On a drone's main board a video and radio module, 9 x 9 x 1.2 mm, needs a cover that keeps its noise from nearby sensors and passes its 0.7 W upward. A soft pad, 8 x 8 mm and 0.75 mm thick when free, lies on the module and must be squeezed to 0.5 mm; a heat spreader is taped on top of the cover. The cover must connect to the board's ground around the module, within a square of 14 mm, while tracks leave under the middle of each side. Production is 30,000 a year.

Nickel silver solders without plating and bends sharply at 0.2 mm, so a progressive die can make the cover in one strip. Its height follows from the stack: 1.2 + 0.5 + 0.2 = 1.9 mm, which squeezes the pad by the right amount once the feet touch the board.

The lid measures 12.6 mm outside from flap to flap, with a flap folded down on each side. Each flap stands on a foot at both ends, eight in all. Between the feet it is relieved by 0.4 mm over 7 mm, so the tracks pass beneath without a short.

Two opposite flaps are split by a 2.4 mm gap. The strip's carrier runs through it and holds the lid while all the flaps are bent. Two 1.5 mm holes take the die's pilots and later serve as vents. The reliefs are the longest openings, so leakage at the radio's upper band has to be measured.

The part in OpenSCAD (millimetres):

```openscad
// Shield. A lid with a flap on each side, two of them split. Each flap has a foot at both ends; the feet are z = 0.

$fn = 96;
eps = 0.01;

SIDES = [1, -1];
MODULE_SIZE = [9, 9, 1.2];
SHIELD_W = 12.6;
SHIELD_T = 0.2;
PAD_T = 0.5;
SHIELD_BEND_R = 0.2;
SHIELD_FLAP = 10.6;
SHIELD_GAP = 2.4;
SHIELD_VENT_D = 1.5;
SHIELD_VENT_AT = 4;
SHIELD_H = MODULE_SIZE[2] + PAD_T + SHIELD_T;
SHIELD_RELIEF_W = 7;
SHIELD_RELIEF_H = 0.4;  // between its feet, each flap stands clear of the board's tracks

outer = SHIELD_W / 2;
top = SHIELD_H;

module bend_outline(less) {
    r = SHIELD_BEND_R + SHIELD_T - less;
    translate([0, (top - less - 1) / 2])
        offset(r = r)
            square([2 * (outer - less - r), top - less + 1 - 2 * r], center = true);
}

// The lid and two opposite flaps, seen from the end.
module profile() {
    difference() {
        bend_outline(0);
        bend_outline(SHIELD_T);
        translate([-SHIELD_W, -2]) square([2 * SHIELD_W, 2]);
    }
}

difference() {
    for (a = [0, 90])
        rotate([90, 0, a])
            linear_extrude(height = SHIELD_FLAP, center = true)
                profile();

    for (a = [0, 90])
        rotate([0, 0, a])
            cube([SHIELD_RELIEF_W, 2 * SHIELD_W, 2 * SHIELD_RELIEF_H], center = true);

    for (s = SIDES) {
        // split in the flap
        translate([s * (SHIELD_FLAP / 2 + SHIELD_W) / 2, 0, top / 2])
            cube([SHIELD_W - SHIELD_FLAP / 2, SHIELD_GAP, top + 2 * eps], center = true);

        // vent
        translate([s * SHIELD_VENT_AT, s * SHIELD_VENT_AT, -eps])
            cylinder(d = SHIELD_VENT_D, h = top + 2 * eps);
    }
}
```
